- Keeps loose leads off the turning parts between a servo motor's winding and its brake. 30,000 a year.
- Datum: shaft axis and the front face of the brake's fixed plate; forward is positive.
- Plate: bore 43 mm, 2.8 mm thick, with two M2 threads at radius 31, 165 and 345 degrees.
- Six M3 screws at radius 31, every 60 degrees from 15, have heads up to 5.7 mm. Three heads stand on the plate; the other three lie behind it, and these screws are put in and tightened through this part.
- Inside turns a hub of radius 16.3, at 3,000 rpm. Behind the plate turns a disc of radius 27.75.
- The winding's resin starts at +5.4 mm, with a bore of 44.1 mm. Housing bore: 74 mm, but 68.2 mm behind -1.6 mm.
- Three leads of 1.2 to 1.3 mm pass rearward at 105 degrees through a notch 7.8 mm wide, its bottom at radius 28.1, to the magnet at -10.8 mm. The notch is cut in the plate and in the brake's armature, a 3.8 mm plate between disc and magnet that doesn't turn but must slide 0.2 mm freely.
- The winding's three phase leads, 1.3 mm thick, leave the resin at radius 24.7 and run in bows in front of the plate.
- About 100 °C.

Two places need closing off: the ring-shaped room round the hub, and the leads' path past the disc. One moulding in PBT-GF30 V0 does both and insulates as well.

A 1 mm flange, 73.4 mm across, covers the plate. From it a collar 43.4 mm outside rises to +7.4 mm and so reaches 2 mm into the resin's bore. Leads outside the collar can't slip over its edge to the hub, which turns nearly 4 mm inside it.

At 105 degrees a trough runs back 10.3 mm, to 0.5 mm short of the magnet. It is 7.2 mm wide outside and about 5 mm inside, enough for three leads side by side. Its back stays about 0.65 mm clear of the disc. In the notches it has 0.3 mm of air at its back and on each side, so the armature can slide. The M2 screws have 0.2 mm of play all round in their holes, so the trough is centred in the notch before they are tightened. It is open toward the housing, so the leads can be laid in.

A short rim, 42.7 mm across, centres the part in the plate. Six 6.2 mm holes clear the three heads on the plate and let the other three screws and their key through, and two M2 screws hold it.

The model, in build123d:

```python
"""Lead guard. z = 0 is the front face of the brake's fixed plate: the collar reaches into the stator's resin, the duct runs back past disc and armature.

The constants ending in _Z count from the motor's mounting face, 80.4 mm further forward."""

from math import cos, radians, sin, tan
from build123d import *

FRAME = 80
CORE_DRAFT = 0.52
PLASTIC_DRAFT = 1
GATE_FLAT = 0.6  # on round mouldings that sit in a bore
STACK_Z = -25
STACK_L = 40
BOBBIN_H = 7
BOARD_COVER = 1.4
BOARD_T = 1.6
BRAKE_SEAT_Z = -112.2
BRAKE_BODY_L = 21
BRAKE_GAP = 0.2
BRAKE_SCREW_R, POST_ANGLE, SPACER_ANGLE, LEAD_ANGLE, LEAD_NOTCH_W = 31, 75, 15, 105, 7.8
ARMATURE_T = 3.8
PLATE_D, PLATE_BORE, PLATE_T = 67.6, 43, 2.8
DISC_T = 1.5
LINING_T = 1.25
HEAD_NOTCH_W = 6.2
GUARD_D, GUARD_T, GUARD_COLLAR_D, GUARD_WALL, GUARD_LAP, GUARD_PILOT_L, GUARD_PLAY = 73.4, 1, 43.4, 1.2, 2, 1.5, 0.3
DUCT_R, GUARD_SCREW_ANGLES = 32, (165, 345)
THREADS = {2: (0.4, 2.4), 3: (0.5, 3.4), 6: (1.0, 6.6)}
STACK_END_Z = STACK_Z - STACK_L
RING_BOARD_Z = STACK_END_Z - BOBBIN_H
POTTING_REAR_Z = RING_BOARD_Z - BOARD_T - BOARD_COVER
POLE_Z = BRAKE_SEAT_Z + BRAKE_BODY_L
DISC_Z = POLE_Z + BRAKE_GAP + ARMATURE_T
PLATE_Z = DISC_Z + DISC_T + 2 * LINING_T
GUARD_Z = PLATE_Z + PLATE_T


def lean(angle):
    return tan(radians(angle))


def polar(r, angle):
    return r * cos(radians(angle)), r * sin(radians(angle))


def three(r, angle):
    return [polar(r, angle + 120 * k) for k in range(3)]


POSTS_AT, SPACERS_AT = three(BRAKE_SCREW_R, POST_ANGLE), three(BRAKE_SCREW_R, SPACER_ANGLE)
GUARD_SCREW_AT = [polar(BRAKE_SCREW_R, a) for a in GUARD_SCREW_ANGLES]


def outline(points, plane=Plane.XY):
    """A closed outline through (x, y) or (x, y, corner radius)."""
    with BuildSketch(plane) as sketch:
        Polygon(*[p[:2] for p in points], align=None)
        for x, y, r in [p for p in points if len(p) == 3]:
            fillet(sketch.vertices().sort_by_distance((x, y, 0))[0], r)
    return sketch.sketch


def half_section(points):
    """An outline through (r, z), to be revolved."""
    return outline(points, Plane.XZ)


def drafted(sketch, z, height, angle, plane=Plane.XY):
    """The sketch raised from z (sunk, if height is negative), its walls leaning in by angle."""
    with BuildPart() as feature:
        extrude(sketch, abs(height), dir=(0, 0, 1))
        draft(feature.faces().sort_by(Axis.Z)[1:-1], Plane.XY, angle)
        if height < 0:
            mirror(about=Plane.XY, mode=Mode.REPLACE)
    return plane.offset(z) * feature.part


def bored(places, d, z, length, plane=Plane.XY):
    """Cuts plain holes from the face at z."""
    with BuildSketch(plane.offset(z)) as sketch:
        with Locations(*places):
            Circle(d / 2)
    extrude(sketch.sketch, length, mode=Mode.SUBTRACT)


def gate_flat(r, height):
    """Cuts a flat into a moulding's rim at -y, so that the gate's vestige stays inside the rim's circle."""
    foot = GATE_FLAT - r
    extrude(outline([(-r - 1, 0), (foot, 0), (foot + height * lean(PLASTIC_DRAFT), height), (-r - 1, height)], Plane.YZ), r, both=True, mode=Mode.SUBTRACT)


def duct_outline(inset):
    """A trough for the earth and brake leads, open toward the housing."""
    r, rim = (LEAD_NOTCH_W - 2 * GUARD_PLAY) / 2 - inset, 10 * bool(inset) + PLATE_D / 2 - 0.2
    with BuildSketch() as sketch:
        with Locations(Rot(0, 0, LEAD_ANGLE)):
            with Locations((DUCT_R + 10, 0)):
                SlotCenterToCenter(20, 2 * r)
            Rectangle(2 * rim, FRAME, mode=Mode.INTERSECT)
    return sketch.sketch


collar, pilot, bore = GUARD_COLLAR_D / 2, (PLATE_BORE - GUARD_PLAY) / 2, GUARD_COLLAR_D / 2 - GUARD_WALL - 0.3
top, duct = POTTING_REAR_Z + GUARD_LAP - GUARD_Z, POLE_Z + 0.5 - GUARD_Z
slope = top * lean(PLASTIC_DRAFT)
with BuildPart() as guard:
    revolve(half_section([
        (bore, 0), (bore + 0.05, -GUARD_PILOT_L), (pilot - 0.3, -GUARD_PILOT_L), (pilot, 0.3 - GUARD_PILOT_L), (pilot, 0), (GUARD_D / 2, 0), (GUARD_D / 2, GUARD_T),
        (collar, GUARD_T, 0.5), (collar - slope, top, 0.5), (bore + slope, top)]), Axis.Z)
    gate_flat(GUARD_D / 2, GUARD_T)
    add(drafted(duct_outline(0), 0, duct, CORE_DRAFT))
    add(drafted(duct_outline(GUARD_T), duct, GUARD_T - duct, CORE_DRAFT), mode=Mode.SUBTRACT)
    bored(POSTS_AT + SPACERS_AT, HEAD_NOTCH_W, 0, GUARD_T)
    bored(GUARD_SCREW_AT, THREADS[2][1], 0, GUARD_T)

result = guard.part
```
